- A scrubber's suction squeegee draws water from a channel between two rubber blades. This part shuts one end of the channel, so that air comes in under the blades and not from the side.
- Datum: z = 0 on the floor at work; x across the channel from its middle.
- The blades' inner faces are at x = ±16. They are natural rubber sheet, 3 mm thick.
- Above the part, the underside of the metal beam and of a plug in it lies at z = 14.
- A plastic end cap offers a flat upright face across the channel, from z = 4 up to the beam.
- The floor passes at up to 1.2 m/s, wet and gritty, with joints and small steps.
- 3,000 a year.

The end must stay shut while the floor rises and falls, so it needs a soft lip that touches the floor. A rigid wall would scrape or leak.

It is cut from the blades' own 3 mm natural rubber. This uses up offcuts. Being stiffer, the lip is pressed harder onto the floor than the blades are, so it wears faster than they do until its 1 mm of squeeze is gone. The outline is a plain rectangle, 31.8 × 14.8 mm. Across, that leaves 0.1 mm to each blade, so it doesn't push them apart.

The top ends 0.2 mm under the beam. The bottom reaches 1 mm below the floor line, so the lip is squeezed onto the floor and keeps contact as it wears. About 10 mm of its height is bonded to the end cap. The lowest 5 mm hangs free to bend over joints, though stiffly: the rear blade has 12.5 mm free, so for the same width the lip is (12.5 / 5)³ = 16 times as stiff. No holes or screws are needed.

The model, in OpenSCAD:

```openscad
// End flap. Bonded to the end cap, it shuts the channel between the blades down to the floor.
// Drawn lying flat: y is the brief's height z plus 12, so the floor is at y = 12, and z is the thickness.

$fn = 96;

BLADE_T = 3;
BLADE_Z = [10, 43];
TONGUE = 16;
TONGUE_Z = 26;

module oblong(u0, u1, v0, v1) {
    translate([u0, v0]) square([u1 - u0, v1 - v0]);
}

linear_extrude(height = BLADE_T)
    oblong(0.1 - TONGUE, TONGUE - 0.1, BLADE_Z[0] + 1, TONGUE_Z - 0.2);
```
